- Holds a round 2 mm wire against flat 0.4 mm steel so that the wire can turn about its own line. Each lantern uses it twice.
- Datum: the flat seat; the wire's axis is 1 mm above it.
- First use: a lift ring on a cap. The wire is straight for 7.8 mm between bends, and the flat is 17 mm across. The ring turns 184° by finger and must stay where it is left.
- Second use: a decorative key on a tank, turned by finger, with 6 mm of height free above the seat.
- The lift ring pulls away from the seat with 8 N in use and 30 N at worst.
- Total need: 100,000 a year.

The ring has to stay put without a separate spring, so the strap itself pinches the wire. Its cheeks stand 1.96 mm apart on a 2 mm wire, and that 0.04 mm of grip supplies the friction.

It is a hat-shaped strip of 0.5 mm DC01, bent in a progressive die, which suits 100,000 small identical pieces. The strip is 7 mm wide and so fits between the ring's bends.

Flat feet bring the length to 14 mm. Each leaves about 5 mm for a spot weld, and the corners still lie within the 17 mm flat. The strap stands 2.5 mm high, just its own thickness over the wire.

The model, in CadQuery:

```python
"""Ring strap."""

import cadquery as cq

STRAP_T = 0.5  # thickness of the strap's sheet
RING_D = 2
STRAP_W = 7
STRAP_L = 14
STRAP_GRIP = 0.04

STRAP_Y = (RING_D - STRAP_GRIP) / 2 + STRAP_T  # its cheeks pinch the wire, which stays as it is turned

# Half of the bent sheet's section, from the crown out to the foot and back
half = (
    cq.Workplane("YZ")
    .moveTo(0, RING_D + STRAP_T)
    .lineTo(STRAP_Y - 2 * STRAP_T, RING_D + STRAP_T)
    .tangentArcPoint((STRAP_Y, RING_D - STRAP_T), relative=False)
    .lineTo(STRAP_Y, 2 * STRAP_T)
    .tangentArcPoint((STRAP_Y + STRAP_T, STRAP_T), relative=False)
    .lineTo(STRAP_L / 2, STRAP_T)
    .lineTo(STRAP_L / 2, 0)
    .lineTo(STRAP_Y + STRAP_T, 0)
    .tangentArcPoint((STRAP_Y - STRAP_T, 2 * STRAP_T), relative=False)
    .lineTo(STRAP_Y - STRAP_T, RING_D - STRAP_T)
    .tangentArcPoint((STRAP_Y - 2 * STRAP_T, RING_D), relative=False)
    .lineTo(0, RING_D)
    .close()
    .extrude(STRAP_W / 2, both=True)
)

result = half.mirror("XZ", union=True)
```
